On the front of a toy's gearbox a crank has to drive a slider up and down by 10 mm, through a link 7.5 mm long, at 12 rpm and with up to 0.2 N m, and to bear 140 N along the stroke when a child forces a leg at either end of it. With the gearbox's face as zero and outward positive, the steel shaft's 2.4 mm square end reaches from -1.9 to 1.8 mm, in the middle of a 5.1 mm hole in the 1.3 mm wall, which must also be the shaft's front bearing; the link lies from 2.0 to 3.8 mm with a 4.72 mm eye, flared over the last 0.2 mm at each end, and the slider passes at 4.0 mm. Axle bosses, 1.5 mm high, leave a free radius of only 7.8 mm round the shaft, and the yearly need is 200,000.

Half the stroke is the throw, so the pin stands 5 mm off centre. It is 4.6 mm thick for the link's eye, and ends 0.1 mm short of the link's front, so it can't touch the slider. Its tip is bevelled over 0.3 mm, and with the eye's flare that leaves 1.8 - 0.1 - 0.3 - 0.2 = 1.2 mm to bear on. A forced leg presses it with 140 / (4.6 × 1.2) = 25 MPa in the eye, which acetal stands for a moment.

The disc has a radius of 7.6 mm. That just covers the pin, whose outer edge is at 7.3 mm, and still passes the bosses. It is 1.6 mm thick and runs 0.2 mm clear of gearbox and link.

Behind the disc a 5 mm hub passes through the wall. It is the bearing, so a square shaft end never rubs in a round hole. The square bore is 2.35 mm, pressed over the full 3.7 mm of the shaft's end.

I mould it in acetal, which runs well with grease in the case and in the link. The pin is cored out, so it doesn't sink or bend as it cools.

The model, in CadQuery:

```python
"""Crank. The disc's back is z = 0; the pin stands on +x."""

import cadquery as cq

THROW = 5
CASE_Y = (-15.5, 6.7)
SLIDER_Y = -17.5
CRANK_R, CRANK_PIN, SQUARE = 7.6, 4.6, 2.4
LINK_T = 1.8


def stepped(*steps):
    """A body turned about z from (z, diameter) pairs."""
    points = [(0, steps[0][0]), *((d / 2, z) for z, d in steps), (0, steps[-1][0])]
    return cq.Workplane("XZ").polyline(points).close().revolve(360, (0, 0, 0), (0, 1, 0))


CRANK_Y, JOURNAL_Y, JOURNAL_D = CASE_Y[0] - 0.2, -13.6, 5  # the back of the crank's disc, and the end and size of its hub
CRANK_T = 1.6

hub, top = CRANK_Y - JOURNAL_Y, CRANK_Y - SLIDER_Y + LINK_T - 0.1
pin = stepped((1, CRANK_PIN), (top - 0.3, CRANK_PIN), (top, CRANK_PIN - 0.6))
bore = stepped((0.9, 2), (top + 1, 2.1))

result = (
    stepped((hub, JOURNAL_D - 0.4), (hub + 0.3, JOURNAL_D), (0, JOURNAL_D), (0, 2 * CRANK_R), (CRANK_T, 2 * CRANK_R - 0.06))
    .union(pin.translate((THROW, 0, 0)))
    .cut(bore.translate((THROW, 0, 0)))
    .cut(cq.Workplane("XY").box(SQUARE - 0.05, SQUARE - 0.05, 10))
)
```
